- Closes the gear case of a crawler axle and carries the worm's front bearing. Both axles use it: 400 a year.
- Datum: the worm wheel's centre; x toward the cover, y along the wheel's axis, z toward the ground.
- The case's face is at x = 4.7, 14.6 mm wide, from z = -14.2 to 9. Four M1.4 threads: (y, z) = (±4.4, 5.8) and (±5.7, -10.2).
- Worm along x at z = -8.8, in an 8.8 mm bore. Its 3 x 6 x 2 bearing spans x = 4 to 6; its 3 mm shaft goes on outward, and a driveshaft hub starts at x = 10.3.
- The wheel is 11.9 mm across and 4.4 mm wide. Its two 7 mm bearings, from y = ±2.45 to ±4.45, lie in open half-round cradles and must be held in. Each has a flange 8.2 mm across on its inner 0.6 mm, up to y = ±3.05, which stands in the wheel's room, 6.2 mm wide, and bears on the room's side at y = ±3.1, where the cradle begins.
- Load: 19 N along x, either way, on worm and wheel.
- The cover draws off along x past link mounts beyond z = -14.2. Their lugs reach back to z = -12.9 between y = ±3.2 and ±5.8, and link eyes reach z = -12.3 outside the lugs.
- Grease inside, grit outside.

One part has to seat a bearing, hold two more and close the case, so those faces are milled in one set-up, with the faceted outside cut second. It is 6061, anodised black with a bare bearing seat.

A spigot 8.74 mm across enters the case's 8.8 mm worm bore and lines up the bearing seat. Two pads, each 4 mm wide with a hollow of 3.51 mm radius, close the cradles over the wheel's bearings. When the worm pushes the wheel outward, the pads share the 19 N and pass it to the four screws.

The wheel's teeth stand out of the case to x = 5.95, so a pocket reaches 6.3. The nose ends at 10, short of the driveshaft hub, and a 3.2 mm hole lets the shaft out with little room for grit.

At the screws the cover is 1.2 mm thick. Its corners beside the links slope back to z = -11.2, so it slides off past the lugs and link eyes.

The model, in build123d:

```python
"""Gear cover."""

import math
from build123d import *

X = Vector(1, 0, 0)
SIDES = (1, -1)
ON_BASE = (Align.CENTER, Align.CENTER, Align.MIN)
CLEAR_D = 1.5  # clearance hole for M1.4
SEAT_LEAD_IN = 0.3
WORM_Z = -8.8
BEARING_D = 6
BEARING_W = 2
BEARING_SHOULDER_D = 5.4
SPOOL_D = 7
BEARING_SEAT_D = BEARING_D - 0.01
CRADLE_D = SPOOL_D + 0.02
WORM_BEARING_X = 4
SEAT_RELIEF = 0.5
CASE_FACE = 4.7
CASE_TOP = 9
CASE_BOTTOM = -14.2
CASE_HALF = 7.3
CASE_CORNER_R = 1
CASE_CROWN = 3.7
CASE_SHOULDER = 4.9
WORM_ROOM_D, WHEEL_ROOM_W, WHEEL_ROOM_R = 8.8, 6.2, 1.6  # the wheel's bearings bear on its room's sides with their flanges
PAD_TO = 4.7
PAD_W = 4
COVER_SCREWS = [(s * y, z) for y, z in ((4.4, 5.8), (5.7, -10.2)) for s in SIDES]
COVER_SEAT, COVER_NOTCH_D, COVER_TOP, COVER_RIDGE, COVER_KNEE = 5.9, 3.4, 10, 2.6, (9.2, 2)
COVER_CHIN = [(1.3, -14), (3, -12.7), (CASE_HALF, -11.2)]  # passes the link mounts' lugs and the link eyes when the cover is drawn off
COVER_ROOM, COVER_ROOM_X, COVER_SHAFT_HOLE = 4.4, 6.3, 3.2
COVER_SPIGOT_X, COVER_SPIGOT_TOP, COVER_SPIGOT_PLAY = 3.9, -4.9, 0.06


def polar(r, angle):
    return r * math.cos(math.radians(angle)), r * math.sin(math.radians(angle))


def side_plane(y):
    """A sketch plane along the vehicle at y, with x and z as its axes; it faces -y."""
    return Plane.XZ.offset(-y)


def bore(spots, way, d, depth):
    with Locations(*[Plane(spot, z_dir=way) for spot in spots]):
        Cylinder(d / 2, depth, align=ON_BASE, mode=Mode.SUBTRACT)


def lead_in(spots, way, d, size=SEAT_LEAD_IN):
    with Locations(*[Plane(spot, z_dir=way) for spot in spots]):
        Cone(d / 2 + size, d / 2 - size, 2 * size, align=ON_BASE, mode=Mode.SUBTRACT)


def hull(*discs):
    """The outline round two discs, each (x, y, radius)."""
    (ax, ay, ar), (bx, by, br) = discs
    heading = math.degrees(math.atan2(by - ay, bx - ax))
    spread = math.degrees(math.acos((ar - br) / math.hypot(bx - ax, by - ay)))
    a1, a0, a2 = [Vector(ax, ay) + Vector(polar(ar, heading + turn)) for turn in (spread, 180, -spread)]
    b1, b0, b2 = [Vector(bx, by) + Vector(polar(br, heading + turn)) for turn in (spread, 0, -spread)]
    with BuildSketch() as outline:
        with BuildLine():
            ThreePointArc(a1, a0, a2)
            Line(a2, b2)
            ThreePointArc(b2, b0, b1)
            Line(b1, a1)
        make_face()
    return outline.sketch


def shape(corners, radius=0):
    """A closed outline through these corners, all rounded alike."""
    turning = sum(a[0] * b[1] - b[0] * a[1] for a, b in zip(corners, [*corners[1:], corners[0]]))
    with BuildSketch() as outline:
        Polygon(*(corners if turning > 0 else corners[::-1]), align=None)
        if radius:
            fillet(outline.vertices(), radius)
    return outline.sketch


def mirrored(half):
    return [*half, *[(-a, b) for a, b in reversed(half)]]


CASE_ROOF = [(CASE_HALF, CASE_SHOULDER), (CASE_CROWN, CASE_TOP)]
COVER_OUTLINE = mirrored([*COVER_CHIN, *CASE_ROOF])

with BuildPart() as cover:
    extrude(Plane.YZ.offset(CASE_FACE) * shape(COVER_OUTLINE, CASE_CORNER_R), COVER_TOP - CASE_FACE)
    brow = shape([(COVER_SEAT, CASE_TOP), COVER_KNEE, (COVER_TOP, WORM_Z + WORM_ROOM_D / 2), (COVER_TOP, CASE_TOP)])
    extrude(Plane.XZ * brow, CASE_HALF, both=True, mode=Mode.SUBTRACT)
    for s in SIDES:
        cheek = shape([(COVER_SEAT, s * CASE_HALF), (COVER_TOP, s * CASE_HALF), (COVER_TOP, s * COVER_RIDGE)])
        extrude(cheek, -CASE_BOTTOM, both=True, mode=Mode.SUBTRACT)
    with BuildSketch(Plane.YZ.offset(COVER_SEAT)):
        for y, z in COVER_SCREWS:
            add(hull((y, z, COVER_NOTCH_D / 2), (y + math.copysign(COVER_NOTCH_D, y), z + math.copysign(COVER_NOTCH_D, z), COVER_NOTCH_D)))
    extrude(amount=COVER_TOP - COVER_SEAT, mode=Mode.SUBTRACT)
    with BuildSketch(Plane.YZ.offset(COVER_SPIGOT_X)):  # spigot in the worm's bore
        with Locations((0, WORM_Z)):
            Circle((WORM_ROOM_D - COVER_SPIGOT_PLAY) / 2)
        Rectangle(WORM_ROOM_D, -2 * COVER_SPIGOT_TOP, mode=Mode.SUBTRACT)
    extrude(amount=CASE_FACE - COVER_SPIGOT_X)
    with BuildSketch() as pad:  # holds a bearing of the wheel in its cradle
        Rectangle(CASE_FACE, PAD_W, align=(Align.MIN, Align.CENTER))
        Circle(CRADLE_D / 2, mode=Mode.SUBTRACT)
    for s in SIDES:
        extrude(side_plane(s * PAD_TO) * pad.sketch, s * (PAD_TO - WHEEL_ROOM_W / 2))
    with BuildSketch(Plane.YZ.offset(CASE_FACE)):
        RectangleRounded(WHEEL_ROOM_W, 2 * COVER_ROOM, WHEEL_ROOM_R)
    extrude(amount=COVER_ROOM_X - CASE_FACE, mode=Mode.SUBTRACT)
    worm = [(0, 0, WORM_Z)]
    bore(worm, X, BEARING_SEAT_D, WORM_BEARING_X + BEARING_W)
    bore(worm, X, BEARING_SHOULDER_D, WORM_BEARING_X + BEARING_W + SEAT_RELIEF)
    lead_in([(COVER_SPIGOT_X, 0, WORM_Z)], X, BEARING_SEAT_D)
    bore(worm, X, COVER_SHAFT_HOLE, COVER_TOP)
    lead_in([(COVER_TOP, 0, WORM_Z)], -X, COVER_SHAFT_HOLE)
    bore([(CASE_FACE, y, z) for y, z in COVER_SCREWS], X, CLEAR_D, COVER_SEAT - CASE_FACE)

result = cover.part
```
